The rod carries an air piston's force out to a guided load. Zero is the front of the piston's web, and plus is toward the load.

- Piston: web 3.5 mm thick with an 8 mm hole. Behind it is a recess 2 mm deep with 16 mm free across; nothing may stand out of it. The joint must be airtight and permanent.
- Tip at +117.5 mm, taking an M8 stud and a 10 mm spanner.
- The rod slides in a 12 mm bush and a lip seal, whose free lips measure 11.4 mm.
- At a hard stop the seal's outer edge comes within 3.1 mm of the tip; the spanner's grip must stay outside it.
- Thrust 724 N; blows of 3.2 kN both ways; 10 N across the tip.
- Dust and oil mist; 5 million double strokes; 20,000 a year.

A sliding seal and 5 million double strokes ask for a hard, smooth surface, so the rod is C45 bar, turned, ground to 11.94 mm, hard chromed and polished.

A nut doesn't fit in a 2 mm recess. The rod ends in an 8 mm spigot that is riveted over the web into a head 12 mm across and 1.8 mm high, 0.2 mm inside the recess. Before riveting, the spigot stands 4 mm beyond the web, which holds the metal for the head. Sealant on the spigot makes the joint airtight.

The tip is drilled 16 mm deep and threaded M8 for 12 mm. The flats are 3 mm long, short enough to stay outside the seal. Beside the thread they leave 53 mm²; the spigot has 50 mm², so 3.2 kN gives 64 MPa there. A taper brings the tip down to 11.0 mm, under the seal's free lips, so it enters without cutting them once a thimble covers the flats.

The part in CadQuery (millimetres):

```python
"""Piston rod. z = 0 is the shoulder that the piston seats on. Before riveting, the spigot is a plain pin."""

import math
import cadquery as cq

STROKE = 100
BODY_L = STROKE + 24.5
EDGE = 0.3  # broken edges
LEAD_ANGLE = 30  # of the lead-ins that squeeze a seal
LEAD_SLOPE = math.tan(math.radians(LEAD_ANGLE))
DRILL_POINT = 118
RING_T = 1.5
RING_LIP = 2.7  # of the cylinder's body outside its snap ring's groove; DIN 472 asks for at least 2.6
FLANGE_T = 3.3
COVER_DEPTH = RING_LIP + RING_T + FLANGE_T  # to a cover's inner face, once the air has pushed it onto its ring
ROD_SIZE = 12
ROD_D = ROD_SIZE - 0.06  # as ground; the chrome brings it to 12 f7
ROD_OUT = 7  # tip ahead of the body, rod in
ROD_THREAD = 8
ROD_CORE = 6.8
ROD_MOUTH_D = 8.3
ROD_THREAD_L, ROD_DRILL_L = 12, 16
FLATS, FLATS_L = 10, 3  # for a 10 mm spanner
TIP_LEAD = 0.8  # length of the lead-in for the rod seal
BUMPER_T = 3
BUMPER_TRAVEL = 1  # it stands this far out of the piston
POCKET_DEPTH = BUMPER_T - BUMPER_TRAVEL
PISTON_L = BODY_L - STROKE - 2 * (COVER_DEPTH + BUMPER_TRAVEL)
WEB_T = PISTON_L - 2 * POCKET_DEPTH  # between the pockets
PISTON_BORE = 8
SPIGOT_D = PISTON_BORE - 0.03  # as turned
HEAD_D, HEAD_H, HEAD_R = 1.5 * PISTON_BORE, 1.8, 0.8
TAIL_L = 4  # of spigot beyond the web, from which the head is formed
COLLAR_AT = -COVER_DEPTH
PISTON_AT = COLLAR_AT - BUMPER_TRAVEL - STROKE
SHOULDER_AT = PISTON_AT - POCKET_DEPTH
ROD_L = ROD_OUT - SHOULDER_AT  # tip to shoulder

riveted = True

drill_end = ROD_L - ROD_DRILL_L
point = ROD_CORE / 2 / math.tan(math.radians(DRILL_POINT / 2))

half = cq.Workplane("XZ")
if riveted:
    head_end = -WEB_T - HEAD_H
    half = (
        half.moveTo(0, head_end)
        .lineTo(HEAD_D / 2 - HEAD_R, head_end)
        .tangentArcPoint((HEAD_D / 2, head_end + HEAD_R), relative=False)
        .lineTo(HEAD_D / 2, -WEB_T)
        .lineTo(PISTON_BORE / 2 + EDGE, -WEB_T)
        .lineTo(PISTON_BORE / 2, -WEB_T + EDGE)
        .lineTo(PISTON_BORE / 2, 0)
    )
else:
    tail_end = -WEB_T - TAIL_L
    half = (
        half.moveTo(0, tail_end)
        .lineTo(SPIGOT_D / 2 - EDGE, tail_end)
        .lineTo(SPIGOT_D / 2, tail_end + EDGE)
        .lineTo(SPIGOT_D / 2, 0)
    )

rod = (
    half.lineTo(ROD_D / 2 - EDGE, 0)
    .lineTo(ROD_D / 2, EDGE)
    .lineTo(ROD_D / 2, ROD_L - TIP_LEAD)
    .lineTo(ROD_D / 2 - TIP_LEAD * LEAD_SLOPE, ROD_L)
    .lineTo(ROD_CORE / 2, ROD_L)
    .lineTo(ROD_CORE / 2, drill_end)
    .lineTo(0, drill_end - point)
    .close()
    .revolve(360, (0, 0), (0, 1))
    .faces(">Z")
    .workplane(origin=(0, 0, ROD_L))
    .cskHole(ROD_THREAD, ROD_MOUTH_D, 90, depth=ROD_THREAD_L)
)

flats = (
    cq.Workplane("XY", origin=(0, 0, ROD_L))
    .rarray(FLATS + ROD_SIZE, 1, 2, 1)
    .rect(ROD_SIZE, ROD_SIZE)
    .extrude(-FLATS_L)
)

result = rod.cut(flats)
```
